We need 600 pivot pins a year for the arm locks of an outdoor drone. Each pin runs through a 3 mm link, an 18 mm wide middle piece and a second 3 mm link, with 0.15 mm of play beside each link; all the bores are 5 mm. The links together pull 1 kN across it, and they swing on it by hand whenever an arm is folded. It must not work loose in vibration, yet a mechanic should be able to take it out with hand tools.

The pull is shared by two shear planes, 500 N each, or 26 MPa on a 4.96 mm shank. Bending weighs more. With the pull spread evenly over each link and half of the middle piece, its lever is 10.65 − 4.5 = 6.15 mm, so 500 N make 3.1 N m, or 257 MPa in the shank. I pick cold-drawn 303 stainless, which yields at about 400 MPa in this size: it turns freely and needs no plating that would wear off in the bores. Annealed 303 yields at little over 200 MPa and won't do.

The stack is 18 + 2 × 3.15 = 24.3 mm, and that is the length from head to groove. An 8 × 1.5 mm head stops one end. At the other, a groove 4 mm in diameter and 0.75 mm wide takes a standard retaining clip, which stays put in vibration and levers off with a screwdriver. The groove lies outside the shear planes. A 1.5 mm tip backs the clip, and its chamfer finds the bores. The whole pin comes from cold-drawn bright bar in one chucking.

CAD program (build123d, mm):

```python
"""Lock pin."""

from build123d import *

LEAD_IN = 0.4
LOCK_PIN_D = 5
LEVER_WIDTH = 18
LINK_THICK = 3
LINK_PLAY = 0.15
LOCK_GRIP = LEVER_WIDTH + 2 * (LINK_THICK + LINK_PLAY)


def turned(profile, mode=Mode.ADD):
    """Revolves a profile of (radius, z) about z."""
    with BuildSketch(Plane.XZ, mode=Mode.PRIVATE) as section:
        Polygon(*profile, align=None)
    revolve(Plane.XZ * section.sketch_local, Axis.Z, mode=mode)


PIN_PLAY = 0.04
LOCK_PIN_HEAD, CLIP_GROOVE, LOCK_PIN_TIP = (8, 1.5), (4, 0.75), 1.5  # the groove takes a DIN 6799 clip

r, (head_d, head), (groove_d, groove) = (LOCK_PIN_D - PIN_PLAY) / 2, LOCK_PIN_HEAD, CLIP_GROOVE
end = -LOCK_GRIP - groove - LOCK_PIN_TIP
with BuildPart() as pin:
    turned([(0, head), (0, end), (r - LEAD_IN, end), (r, end + LEAD_IN), (r, -LOCK_GRIP - groove), (groove_d / 2, -LOCK_GRIP - groove),
            (groove_d / 2, -LOCK_GRIP), (r, -LOCK_GRIP), (r, 0), (head_d / 2, 0), (head_d / 2, head)])

result = pin.part
```
